This block carries the gas in a small diaphragm valve for deposition tools. Heights are from its base, on the valve's centre line.

- Panel: four M5 screws from below on a 25.4 mm circle, 45° to the flow.
- Two tubes, 6.35 mm outside and 4.6 mm bore, are butt welded on. Weld faces are 26.9 mm apart, on an axis at 11.2.
- A central plastic seat ring, 9.28 outside, 4.9 bore and 2.3 high, has its top edge at 28.28. Its outer edge tapers in by 0.44 over the top 1.3. It must not lift out.
- A diaphragm 21.7 across, free over 19, lies with its rim at 28.1. A disc 21.85 across clamps it with 13 to 26 kN.
- The clamping nut has a 1-28 UN thread, from 23.3 to 29.3.
- Vacuum to 10 bar; reactive vapours; 120 °C, baked at 200 °C.
- Each gas passage needs a section of at least 12 mm², and no pockets.
- 5,000 a year.

The block must be gas-tight and weldable, and must leave vapour nowhere to stay. I mill it from 316L bar and turn its threaded boss, because a casting's pores could leak and outgas. Annealed bar is too soft: 26 kN on the 86 mm² of ledge under the diaphragm's rim is at least 300 MPa, and annealed 316L may yield at 170. So I order the bar cold drawn, with a yield of 450 MPa at least, and it mustn't be annealed afterwards. Welding softens it only near the stubs, well away from the ledge, and the bake at 200 °C is too cool to soften it.

Gas comes in at 4.6 mm, rises through a central 4.1 mm hole, crosses a chamber 1.3 mm deep and leaves by a second 4.1 mm hole. That one is 7.2 mm off centre, where it fits between the seat's lip and the 19 mm chamber wall.

The seat's groove is 1.8 mm deep, so 0.5 mm of plastic stands proud. Its outer wall ends in a 0.4 mm lip, thin enough to be staked onto the seat's taper.

A dish 2.5 mm deep round each port leaves a stub of 6.35 mm. Its wall matches the tube's 0.875 mm, so both sides of the weld melt alike. The recess above the ledge is 22 mm wide and centres the clamping disc. A relief under the boss thread gives the tool its run-out.

The part in FreeCAD (millimetres):

```python
"""Body, from cold drawn 316L bar with a yield of 450 MPa at least."""

import FreeCAD as App
import Part
from FreeCAD import Vector
from math import cos, radians, sin, tan

AXIS_Z = 11.2
BREAK = 0.3
SLOPE = tan(radians(30))  # the dishes' sides
POINT = tan(radians(31))  # a drill's point
MOUNT_THREAD = 5, 0.8  # M5
BOSS_THREAD = 25.4, 0.907  # 1-28 UN
RELIEF_W = 2
BLOCK, BLOCK_H = 26.9, 21.5
DISH_D, DISH_DEEP, DISH_R = 18, 2.5, 1
ARROW_L, ARROW_W, ARROW_HEAD_L, ARROW_HEAD_W, ARROW_Z = 12.5, 2.2, 2.4, 4.6, 13
ARROW_LINE, ARROW_DEEP = 0.5, 0.1  # as fine as the smallest ball mill cuts
MOUNT_CIRCLE, MOUNT_DEEP, MOUNT_DRILL, MOUNT_DRILL_DEEP = 25.4, 6.4, 4.2, 7.8
BOSS_TOP, BOSS_RELIEF_D = 29.3, 24.1
RECESS_D, LEDGE_Z = 22, 28.1
CHAMBER_D, CHAMBER_Z = 19, 26.8
ORIFICE, OUTLET_X, OVERRUN = 4.1, 7.2, 1
SEAT_D = 9.2
SEAT_BORE = 4.9
SEAT_H = 2.3
SEAT_PROUD = 0.5
SEAT_CONE_H, SEAT_LEAN, LIP = 1.3, 0.4, 0.4  # the body's lip is staked onto this cone
SEAT_TOP = LEDGE_Z + 0.18
SEAT_Z, LIP_TOP = SEAT_TOP - SEAT_H, SEAT_TOP - SEAT_PROUD
BORE = 4.6
TUBE_D = 6.35


def rod(d, z0, z1):
    return Part.makeCylinder(d / 2, z1 - z0, Vector(0, 0, z0))


def ring(inner, outer, z0, z1):
    return rod(outer, z0, z1).cut(rod(inner, z0, z1))


def drill(d, at, along, depth):
    shank = Part.makeCylinder(d / 2, depth, at, along)
    return shank.fuse(Part.makeCone(d / 2, 0, d / 2 * POINT, at + along * depth, along))


def rims(piece, d, z):
    """The round edges of the given diameter and height."""
    return [e for e in piece.Edges
            if isinstance(e.Curve, Part.Circle) and abs(e.Curve.Radius - d / 2) < 1e-3
            and (e.Curve.Center - Vector(0, 0, z)).Length < 1e-3]


def arrow_corners():
    tip, neck = ARROW_L / 2, ARROW_L / 2 - ARROW_HEAD_L
    half = [(-tip, ARROW_W / 2), (neck, ARROW_W / 2), (neck, ARROW_HEAD_W / 2)]
    return [(x, ARROW_Z - w) for x, w in half] + [(tip, ARROW_Z)] + [(x, ARROW_Z + w) for x, w in half[::-1]]


staked = True

lip_root = SEAT_TOP - SEAT_CONE_H
lean = SEAT_LEAN * (LIP_TOP - lip_root) / SEAT_CONE_H if staked else 0
face, floor = BLOCK / 2, BLOCK / 2 - DISH_DEEP
body = Part.makeBox(BLOCK, BLOCK, BLOCK_H, Vector(-face, -face, 0))

# A dish round each weld stub
at, along = Vector(floor, 0, AXIS_Z), Vector(1, 0, 0)
dish = Part.makeCone(DISH_D / 2 - DISH_DEEP * SLOPE, DISH_D / 2, DISH_DEEP, at, along)
dish = dish.cut(Part.makeCylinder(TUBE_D / 2, DISH_DEEP, at, along))
dish = dish.makeFillet(DISH_R, [e for e in dish.Edges if abs(e.CenterOfMass.x - floor) < 1e-3])
body = body.cut(dish).cut(dish.mirror(Vector(0, 0, 0), Vector(1, 0, 0)))

# Boss, diaphragm ledge, chamber and seat groove
body = body.fuse(rod(BOSS_RELIEF_D, BLOCK_H, BLOCK_H + RELIEF_W))
body = body.fuse(rod(BOSS_THREAD[0], BLOCK_H + RELIEF_W, BOSS_TOP))
body = body.cut(rod(RECESS_D, LEDGE_Z, BOSS_TOP)).removeSplitter()
body = body.makeChamfer(2 * BREAK, rims(body, BOSS_THREAD[0], BOSS_TOP))
body = body.makeChamfer(BREAK, rims(body, RECESS_D, BOSS_TOP))
body = body.cut(rod(CHAMBER_D, LIP_TOP, LEDGE_Z))
body = body.cut(ring(SEAT_BORE, CHAMBER_D, CHAMBER_Z, LIP_TOP))
body = body.cut(ring(SEAT_BORE, SEAT_D, SEAT_Z, CHAMBER_Z))
corners = [(0, CHAMBER_Z), (LIP, CHAMBER_Z), (LIP, lip_root), (LIP - lean, LIP_TOP),
           (-lean, LIP_TOP), (0, lip_root)]
points = [Vector(SEAT_D / 2 + x, 0, z) for x, z in corners]
lip = Part.Face(Part.makePolygon(points + points[:1]))
body = body.fuse(lip.revolve(Vector(0, 0, 0), Vector(0, 0, 1), 360)).removeSplitter()

# Inlet through the seat, outlet beside it
for side, x in (-1, 0), (1, OUTLET_X):
    body = body.cut(drill(BORE, Vector(side * face, 0, AXIS_Z), Vector(-side, 0, 0), face - x + OVERRUN))
    body = body.cut(drill(ORIFICE, Vector(x, 0, LEDGE_Z), Vector(0, 0, -1), LEDGE_Z - AXIS_Z))
for angle in (45, 135, 225, 315):
    hole = Vector(cos(radians(angle)), sin(radians(angle)), 0) * (MOUNT_CIRCLE / 2)
    body = body.cut(drill(MOUNT_DRILL, hole, Vector(0, 0, 1), MOUNT_DRILL_DEEP))
    body = body.cut(Part.makeCylinder(MOUNT_THREAD[0] / 2, MOUNT_DEEP, hole))

# Engraved flow arrow
points = [Vector(x, y, 0) for x, y in arrow_corners()]
arrow = Part.Face(Part.makePolygon(points + points[:1]))
deep = Vector(0, 0, -ARROW_DEEP)
outer = arrow.makeOffset2D(ARROW_LINE / 2).extrude(deep)
inner = arrow.makeOffset2D(-ARROW_LINE / 2).extrude(deep)
upright = App.Placement(Vector(0, -face, 0), App.Rotation(Vector(1, 0, 0), 90))
body = body.cut(outer.cut(inner).transformed(upright.toMatrix()))

result = body.removeSplitter()
Part.show(result)
```
